This plate is the backbone of a vacuum pad that lifts cartons by their lids, 380 × 253 mm, with neighbours standing close on all sides. On top, measured from its middle, it carries a post with an 84 mm foot and four 6.6 mm holes on a 66 mm circle at 0°, a pump (48 × 38 mm) at (64, 44) and a valve (24 × 26 mm) at (58, -10), held by M4 screws 24 and 19 mm either side in y, each over a 6 mm port; below, a tray of its own outline is glued on airtight and feeds foam cells, 24 mm wide at 34 mm pitch, at 30 kPa. The pad must lift 300 N, its mass comes off the arm's payload, and 200 are needed a year.

The plate has to stay inside the lid and cover enough cells. At 360 × 160 mm with 78 mm corners it keeps 10 mm from the lid's ends, and 36 cells fit below. They lift 36 × 452 mm² × 0.03 N/mm² = 489 N, against 300 asked.

No screw hole may break through to the vacuum side. An M6 hole with 9.5 mm of thread is 13 mm deep to its drill point, so a 15 mm plate leaves 2 mm closed. Only the two 6 mm ports go through.

I mill it from aluminium plate. Away from post, pump and valve, four pockets 9 mm deep take out 0.25 kg and leave a 6 mm floor. They open upward, so the lower face stays whole for the glue. The pockets have 12 mm corners, which a large cutter can follow.

The part in CadQuery (millimetres):

```python
"""Suction plate. Its top face lies in z = 0 and Z points down to the carton; seen from above, Y is a quarter turn clockwise from X."""

import cadquery as cq

PITCH = {2: 0.4, 3: 0.5, 4: 0.7, 5: 0.8, 6: 1, 8: 1.25, 10: 1.5, 12: 1.75, 16: 2, 20: 2.5}
POINT = 0.3  # length of a 118 degree drill point, in diameters
POST_SCREWS = (33, 4, 6, 16)
PAD = (360, 160, 78)  # length, width, corner radius
PAD_THICK = 15
PAD_POCKETS, PAD_POCKET_DEPTH = [(-100, 26, 90, 40), (-100, -26, 90, 40), (125, 24, 50, 36), (125, -24, 50, 36)], 9
PAD_POCKET_CORNER = 12
PUMP_AT = (64, 44)
PUMP_EARS = 24
VALVE_AT = (58, -10)
VALVE_EARS = 19
PORT = 6


def rounded_block(length, width, corner, height):
    return cq.Workplane("XY").box(length, width, height, centered=(True, True, False)).edges("|Z").fillet(corner)


def tapped(m, thread):
    """A blind tapped hole."""
    d = m - PITCH[m]
    depth = thread + 2 * PITCH[m]
    outline = [(0, 0), (m / 2, 0), (m / 2, thread), (d / 2, thread), (d / 2, depth), (0, depth + POINT * d)]
    return cq.Workplane("XZ").polyline(outline).close().revolve(360, (0, 0, 0), (0, 1, 0)).val()


def make_suction_plate():
    part = rounded_block(*PAD, PAD_THICK)
    for x, y, length, width in PAD_POCKETS:
        part = part.cut(rounded_block(length, width, PAD_POCKET_CORNER, PAD_POCKET_DEPTH).translate((x, y, 0)))

    r, count, m = POST_SCREWS[:3]
    post_hole = tapped(m, 9.5)
    posts = cq.Workplane("XY").polarArray(r, 0, 360, count).eachpoint(lambda loc: post_hole.moved(loc))

    units = ((PUMP_AT, PUMP_EARS), (VALVE_AT, VALVE_EARS))
    ear_hole = tapped(4, 9.5)
    ears = (
        cq.Workplane("XY")
        .pushPoints([(x, y + side * ear) for (x, y), ear in units for side in (-1, 1)])
        .eachpoint(lambda loc: ear_hole.moved(loc))
    )

    ports = cq.Workplane("XY").pushPoints([at for at, _ in units]).circle(PORT / 2).extrude(PAD_THICK + 0.5)
    return part.cut(posts).cut(ears).cut(ports)


result = make_suction_plate()
```
